Please design the outer tube of a robot's welding torch. It holds the gas nozzle and shields a live conductor, and is itself dead.

Lay out its centre line from the tube's rear stop: straight on to a corner at 73 mm, then 22° down, ending 108 mm past the corner.

- Rear: a brass ferrule takes the tube in a socket 25 mm deep. The joint is brazed.
- Front: a brass nozzle seat slides over the last 13 mm and is brazed too.
- Inside: a 14 mm copper tube in sleeving, 17.9 mm over all. It is one straight piece when it goes in and must follow the bend.

Both end fittings are still to be bored, and will follow your outside diameter. Before the collision sensor gives way, a side force of 100 N can act on the nozzle's mouth, 176 mm past the corner. Heat and spatter all day. 400 a year.

The straight conductor cannot be pushed round a finished bend. So the tube is brazed up straight, slid over sleeving and conductor, and all three are bent together. The filling also keeps the tube round.

That asks for a metal that both bends and brazes well: C260 brass, nickel-plated against spatter. The bore is 18 mm, 0.1 over the sleeving, and a 2 mm wall makes it 22 outside.

I bend on a 120 mm radius. The outer fibre then stretches by 11/120, about 9 %, which soft brass stands. The arc takes 23 mm on each side of the corner, so both brazed ends stay on straight tube.

The side force acts up to 221 mm from the ferrule's edge. With a section modulus of 577 mm³ that is 100 × 221 / 577 = 38 MPa, so the neck keeps its aim until the sensor trips.

The model, in build123d:

```python
"""Torch neck. The dead outer tube. It is brazed up, slid over conductor and insulation while all are straight, and then bent with them.
The tube's rear stop lies at x = 360, not at the origin; x runs forward and z up."""

from math import cos, radians, sin
from build123d import *

NECK_D, NECK_WALL, NECK_FROM, NECK_CORNER, NECK_ANGLE, NECK_RADIUS, NECK_LEG = 22, 2, 360, 433, 22, 120, 108
CUT = Mode.SUBTRACT


def front(x=0, y=0, z=0):
    return Plane((x, y, z), (0, 1, 0), (1, 0, 0))


def polar(r, angle, about=(0, 0)):
    return about[0] + r * cos(radians(angle)), about[1] + r * sin(radians(angle))


def discs(d, at=((0, 0),), bore=0):
    with BuildSketch() as sketch:
        with Locations(*at):
            Circle(d / 2)
            if bore:
                Circle(bore / 2, mode=CUT)
    return sketch.sketch


NECK_BORE = NECK_D - 2 * NECK_WALL


def neck_path(start, leg):
    with BuildLine(Plane.XZ) as path:
        FilletPolyline((start, 0), (NECK_CORNER, 0), polar(leg, -NECK_ANGLE, (NECK_CORNER, 0)), radius=NECK_RADIUS)
    return path.line


def neck_tube(d, bore, start, leg):
    sweep((front(start) * discs(d, bore=bore)).faces(), neck_path(start, leg))


with BuildPart() as neck:
    neck_tube(NECK_D, NECK_BORE, NECK_FROM, NECK_LEG)

result = neck.part
```
